- Clamps the edge of a grill's glass lid from the food side, against a plastic rail outside. Each lid has two, so 120,000 are needed a year.
- Datum: inner face of the glass at the middle screw; y toward the glass's edge.
- The glass is 4 mm thick and curved along y; its inner face is hollow, with a radius of 516 mm.
- Screws at x = 0 and ±186, 2.9 mm thick with 5.5 mm heads. Each goes into a 7 mm plastic boss that passes through the glass and ends 1.2 mm beyond its inner face.
- Round each boss lies a silicone ring, 14 mm across and 1.6 mm thick, to be squeezed to 1.2 mm.
- No metal may touch the glass.
- The rail's walls leave room to x = ±209 and y = 14.5, with corners of 16.5 mm radius.
- Fat, steam and washing-up; a plate at over 200 °C below.

Stainless steel 304 stands fat and washing, and at 0.5 mm it is cheap to stamp. The strip is 414 × 24 mm, with 11 mm corners on the edge side to stay inside the rail.

The clamping must happen on the bosses and not on the glass. So the strip is embossed 0.5 mm away from the glass round each screw, in pads of 22 × 15 mm. The pads seat on the ends of the bosses and squeeze the silicone rings to 1.2 mm, while the rest of the strip lies 0.7 mm off the pane on the line of the screws.

At the strip's long edges, 12 mm from that line, the curved glass comes 12² / (2 × 516) = 0.14 mm nearer and leaves 0.56 mm. A 4 mm pane may be 0.2 mm too thick, which still leaves 0.36 mm. Pads 1 mm deep would leave only 0.2 mm at the screws' line and 0.06 mm at the edges, and such a pane would then touch the steel.

Between screws 186 mm apart a flat strip this thin would be floppy. A bead 146 mm long and 1 mm deep stiffens each span; it is pressed the same way as the pads, clear of the glass. Pilots, embossing and blanking follow one another in one die, and the 3.4 mm holes give the screws some play.

CAD program (CadQuery, mm):

```python
"""Inner strip. z = 0 is its face toward the glass, 0.7 mm below the glass's inner face; +z points to the glass."""

import cadquery as cq

SCREW_XS = (-186, 0, 186)
STRIP_T = 0.5
STRIP_L = 414
STRIP_W = 24
STRIP_R = 11
PAD_DEPTH, BEAD_DEPTH = 0.5, 1  # deeper pads would bring the strip's edges too near the curved glass
PAD_L, PAD_W, BEAD_L, BEAD_W, BEAD_Y, STRIP_HOLE = 22, 15, 146, 3, -6, 3.4


def block(x, y, l, w, z, r, depth):
    outline = cq.Sketch().rect(l, w).vertices().fillet(r)
    return (
        cq.Workplane("XY", origin=(x, y, z))
        .placeSketch(outline)
        .extrude(-depth, taper=45)
    )


BEAD_XS = [(a + b) / 2 for a, b in zip(SCREW_XS, SCREW_XS[1:])]
STRIP_FORMS = [(x, 0, PAD_L, PAD_W, 5, PAD_DEPTH) for x in SCREW_XS] + [(x, BEAD_Y, BEAD_L, BEAD_W, 1.4, BEAD_DEPTH) for x in BEAD_XS]

strip = (
    cq.Workplane("XY")
    .rect(STRIP_L, STRIP_W)
    .extrude(-STRIP_T)
    .edges("|Z").edges("<Y").fillet(1)
    .edges("|Z").edges(">Y").fillet(STRIP_R)
)

for x, y, l, w, r, depth in STRIP_FORMS:
    strip = strip.union(block(x, y, l + 2 * depth, w + 2 * depth, -STRIP_T, r + depth, depth))
for x, y, l, w, r, depth in STRIP_FORMS:
    strip = strip.cut(block(x, y, l + 2 * depth, w + 2 * depth, 0, r + depth, depth))

holes = (
    cq.Workplane("XY")
    .pushPoints([(x, 0) for x in SCREW_XS])
    .circle(STRIP_HOLE / 2)
    .extrude(5, both=True)
)

result = strip.cut(holes)
```
